Where two bodies of a robot arm are coupled, a ring of screws must be hidden and kept clean, yet be reached for service without tools.

- The screws, twelve countersunk M4, lie in a round neck of 112 mm diameter and 12 mm width. Their heads sit just below its surface.
- One side of the neck ends at a step up to 115 mm. On the other side, 0.5 mm beyond the neck's end, stands a body of up to 116 mm; at one of the two places it turns.
- The cover goes on after the screws, over the arm's free end.
- The cover must not touch the turning body, must stay put without glue, and may stand up to 2 mm above the 116 mm bodies.
- Spatter and warm surfaces nearby; people touch it.
- Two per arm, 120 a year, in two colours.

Something that holds without glue and comes off by hand should be elastic, so this is a plain ring of silicone, which also stands heat and stray spatter better than most rubbers.

The free bore is 109.5 mm. On the 112 mm neck it stretches by 2.3%, enough to grip. Silicone also stretches far enough to be drawn over the arm's free end once the screws are in.

The ring is 12 mm wide, the same as the neck. It rests against the step and ends level with the neck, so the 0.5 mm gap to the turning body stays free.

Its wall is 3.25 mm, from a free outside of 116 mm. Stretched on, it measures about 118.4 mm, so it stands some 1.2 mm above its neighbours and acts as a soft bumper.

Slices cut from silicone tube need no mould, which suits 120 a year in two colours.

The model, in CadQuery:

```python
"""Elbow band."""

import cadquery as cq

D = 116
BAND_BORE = 109.5
NECK = 12

result = (
    cq.Workplane("XY")
    .circle(D / 2)
    .circle(BAND_BORE / 2)
    .extrude(-NECK)
)
```
